This part joins a small servo motor to its machine; 10,000 are needed a year, and distances run back from the mounting face. It enters a 30 H7 hole with four M4 screws on a 46 mm circle and holds an 8 × 16 × 7 mm seal, a 16 × 5 mm bearing from 5.5 mm with a retaining ring behind, and a 35.06 mm stator from 16 to 37 mm, whose 3.2 mm wide bottom key reaches forward to 9.5 mm and whose coil ends reach forward to 12.6 mm. At 47.5 mm an end bell enters with a 4 mm long 35 f7 spigot, M2 screws at ±17.1, ±11.3 mm and a 2 mm dowel at 11, −17.3 mm; a connector sits 20 mm above the axis on M2 screws at ±8.5, 44.1 mm, and the part takes 54 N at the bearing and 0.3 N m, 110 K above room temperature.

The shape has to reach from a flange to a long precise bore, so I die-cast it in A380 and turn only the fits and end faces. The stator bore is 35.00 mm. That gives 0.06 mm of shrink, of which about 0.02 mm is left at 110 K, since aluminium outgrows steel by 0.04 mm.

Bearing seat and stator bore are cut from the same end, which keeps them in line. The wall is 2.5 mm on the flats and about 1.1 mm where the corners are cut deepest. Behind the 3.5 mm flange the corners go in to 11.7 mm from the axis, because a 7 mm M4 head reaches in to 12.8 mm.

A ring is cored out round the bearing's hub, to 2.5 mm short of the mounting face; the coil ends reach 0.5 mm into it, and resin fills it. Two cast ribs in it, 3.6 mm apart at their ends, take the stator's key. Slides form the corner cuts, drafted 1.5 degrees. The holes for the connector screws run right through the wall, so thread locker has to seal them.

CAD program (build123d, mm):

```python
"""Housing. The mounting face is at z = 0 and z points toward the machine, so distances back from that face are negative; y is up."""

from math import radians, tan
from build123d import *

FRAME = 40
HALF = FRAME / 2
FLANGE_T, FLANGE_R = 3.5, 2
PILOT_D, PILOT_H = 29.99, 2.5
PILOT_RELIEF_W, PILOT_RELIEF_DEPTH, PILOT_UNDERCUT_W = 1, 0.2, 0.6
MOUNT_PCD, MOUNT_D = 46, 4.3
RECESS_D = 16
RECESS_Z = -4.5  # room for an 8 x 16 x 7 shaft seal
DRAFT, CORE_DRAFT = 1.5, 3
EDGE_R, LEAD_IN, SEAM = 0.7, 0.3, 0.15
HOUSING_L = 47.5
NOTCH, NOTCH_R = 13.4, 0.9
RELIEF, RELIEF_R, RELIEF_END_Z = 11.7, 3, -14.8
BELL_Z = -HOUSING_L
M2 = 2
M2_PITCH = 0.4
M2_THREAD_L, M2_DRILL_L = 5, 6.2
FOOT_THREAD_L = 8  # right through the wall, so that no screw meets a run-out; thread locker seals them
BELL_SCREW_X, BELL_SCREW_Y = 17.1, 11.3
FOOT_SCREW_X = 9.9
FOOT_SCREW_Y = 8.5
DOWEL_D = 2
DOWEL_IN = 3.5
DOWEL_AT = (11, -17.3)
DOWEL_DRILL_D = 1.8
DOWEL_DRILL_L = 4.5
FRONT_BEARING = (8, 16, 5)
FRONT_BEARING_Z = -10.5
SHOULDER_Z = FRONT_BEARING_Z + FRONT_BEARING[2]
SHOULDER_BORE = 14.6
BORE_RING = (16.8, 1.1, 1)
STATOR_BORE, STACK_Z = 35, -16
END_ROOM_D, HUB_Z = 33.2, -13.1
CORING_IN_R, CORING_OUT_R, CORING_Z = 10.6, 16.1, -2.5
KEY_RIB_W, KEY_RIB_R, KEY_RIB_PITCH, KEY_RIB_Z = 2.4, 15.3, 6, -12  # two ribs that take the stator's key between them
STACK_RELIEF_D, SEAL_LEAD_IN = 35.4, 0.6
UNDERCUT_DEPTH = 0.15
SWIVEL_Z = -54
HANGING = (Align.CENTER, Align.CENTER, Align.MAX)
BACKWARD = Rot(180, 0, 0)


def slope(angle):
    return tan(radians(angle))


def corners(x, y):
    return [(-x, y), (x, y), (x, -y), (-x, -y)]


def turned(points, rounds=(), radius=0):
    """The solid of an outline (r, z) turned about z, with the corners in rounds filleted."""
    with BuildPart() as solid:
        with BuildSketch(Plane.XZ) as outline:
            Polygon(*points, align=None)
            if rounds:
                fillet([outline.vertices().sort_by_distance(p)[0] for p in rounds], radius)
        revolve(axis=Axis.Z)
    return solid.part


def creases(part, within):
    """The edges that pass the test within, and where two faces meet at an angle."""
    found = []
    for edge in part.edges():
        middle = edge.position_at(0.5)
        if within(middle):
            first, second = [f for f in part.faces() if any(edge.is_same(e) for e in f.edges())]
            if first.normal_at(middle).dot(second.normal_at(middle)) < 0.9:
                found.append(edge)
    return found


def corner_cut(x, y, radius, back, front, end_r=0, seat=False):
    """What a slide takes out of the corner beyond x and y, drafted for a pull along x; a screw's seat in front stays square."""
    far = HALF + 4
    lean, over = (HALF - x) * slope(DRAFT), (far - HALF) * slope(DRAFT)
    with BuildPart() as cut:
        with BuildSketch(Plane.XY.offset(back - 1)) as section:
            Polygon((x, y), (far, y - lean - over), (far, far), (x, far), align=None)
            fillet(section.vertices().sort_by_distance((0, 0))[0], radius)
        extrude(amount=front - back + 2)
        with BuildSketch(Plane.XZ):
            Polygon((x, back + lean), (far, back - over), (far, front + over * (not seat)), (x, front - lean * (not seat)), align=None)
        extrude(amount=-far, mode=Mode.INTERSECT)
        if end_r:
            ends = [f for f in cut.faces() if abs(f.normal_at().Z) > 0.9]
            fillet([e for f in ends for e in f.edges() if max(e.center().X, e.center().Y) < far - 0.1], end_r)
    return cut.part


def blind_hole(d, depth, drill_d, drill_depth):
    """A tapped or reamed hole that runs down from z = 0, then its drilled hole and the drill's point."""
    core = drill_d / 2
    return turned([(0, 0), (d / 2, 0), (d / 2, -depth), (core, -depth), (core, -drill_depth), (0, -drill_depth - core / slope(70))])


def blind_m2():
    return blind_hole(M2, M2_THREAD_L, M2 - M2_PITCH, M2_DRILL_L)


def top_face(z):
    """The motor's top face, with its origin over station z."""
    return Plane((0, HALF, z), x_dir=(1, 0, 0), z_dir=(0, 1, 0))


def housing_form(stock=0):
    """The housing's outside as the slides form it, with stock on both end faces."""
    with BuildPart() as form:
        with BuildSketch(Plane.XY.offset(stock)) as quarter:
            Rectangle(HALF, HALF, align=Align.MIN)
            fillet(quarter.vertices().sort_by_distance((0, 0))[-1], FLANGE_R)
        extrude(amount=-HOUSING_L - 2 * stock)
        add(corner_cut(NOTCH, NOTCH, NOTCH_R, BELL_Z - 2, RELIEF_END_Z + 2), mode=Mode.SUBTRACT)
        add(corner_cut(RELIEF, RELIEF, RELIEF_R, RELIEF_END_Z, -FLANGE_T, EDGE_R, seat=True), mode=Mode.SUBTRACT)
        fillet(creases(form.part, lambda p: min(p.X, p.Y) > 1 and BELL_Z + 1 < p.Z < -1), EDGE_R)
        mirror(about=Plane.YZ)
        mirror(about=Plane.XZ)
    return form.part


def housing_coring(top=HUB_Z):
    """The ring that is cored out round the front bearing's hub, with the two ribs that clock the stator."""
    lean, over = (CORING_Z - HUB_Z) * slope(CORE_DRAFT), (HUB_Z - top) * slope(CORE_DRAFT)
    floor = [(CORING_IN_R + lean, CORING_Z), (CORING_OUT_R - lean, CORING_Z)]
    with BuildPart() as coring:
        add(turned([(CORING_IN_R - over, top), *floor, (CORING_OUT_R + over, top)], floor, 0.8))
        with BuildSketch(Plane.XY.offset(KEY_RIB_Z)):
            with Locations((0, -KEY_RIB_R - KEY_RIB_W)), GridLocations(KEY_RIB_PITCH, 0, 2, 1):
                SlotCenterToCenter(2 * KEY_RIB_W, KEY_RIB_W, rotation=90)
        extrude(amount=-KEY_RIB_Z, taper=-CORE_DRAFT, mode=Mode.SUBTRACT)
    return coring.part


seat, bore, pilot, recess = FRONT_BEARING[1] / 2, STATOR_BORE / 2, PILOT_D / 2, RECESS_D / 2
groove_d, groove_w, _ = BORE_RING
with BuildPart() as housing:
    add(housing_form())
    add(turned([(0, 0), (pilot - UNDERCUT_DEPTH, 0), (pilot - UNDERCUT_DEPTH, PILOT_UNDERCUT_W - UNDERCUT_DEPTH), (pilot, PILOT_UNDERCUT_W),
                (pilot, PILOT_H - LEAD_IN), (pilot - LEAD_IN, PILOT_H), (0, PILOT_H)]))
    with BuildSketch():
        Circle(pilot + PILOT_RELIEF_W)
        Circle(pilot, mode=Mode.SUBTRACT)
    extrude(amount=-PILOT_RELIEF_DEPTH, mode=Mode.SUBTRACT)
    # Seal recess, bearing seat, room for the coil ends and stator bore
    add(turned([
        (0, PILOT_H), (recess + SEAM, PILOT_H), (recess, PILOT_H - SEAM), (recess, RECESS_Z),
        (SHOULDER_BORE / 2, RECESS_Z), (SHOULDER_BORE / 2, SHOULDER_Z), (seat, SHOULDER_Z),
        (seat, HUB_Z + LEAD_IN), (seat + LEAD_IN, HUB_Z), (END_ROOM_D / 2, HUB_Z), (END_ROOM_D / 2, STACK_Z),
        (bore, STACK_Z), (bore, BELL_Z + SEAL_LEAD_IN), (bore + LEAD_IN, BELL_Z), (0, BELL_Z)]), mode=Mode.SUBTRACT)
    add(housing_coring(), mode=Mode.SUBTRACT)
    for d, z in ((groove_d, FRONT_BEARING_Z), (STACK_RELIEF_D, STACK_Z)):
        with Locations((0, 0, z)):
            Cylinder(d / 2, groove_w, align=HANGING, mode=Mode.SUBTRACT)
    with PolarLocations(MOUNT_PCD / 2, 4, 45):
        CounterSinkHole(MOUNT_D / 2, MOUNT_D / 2 + SEAM, FLANGE_T + 1, 90)
    with Locations(*[Pos(*p, BELL_Z) * BACKWARD for p in corners(BELL_SCREW_X, BELL_SCREW_Y)]):
        add(blind_m2(), mode=Mode.SUBTRACT)
    with Locations(Pos(*DOWEL_AT, BELL_Z) * BACKWARD):
        add(blind_hole(DOWEL_D, DOWEL_IN, DOWEL_DRILL_D, DOWEL_DRILL_L), mode=Mode.SUBTRACT)
    with Locations(top_face(SWIVEL_Z + FOOT_SCREW_X)), GridLocations(2 * FOOT_SCREW_Y, 0, 2, 1):
        Hole(M2 / 2, FOOT_THREAD_L)

result = housing.part
```
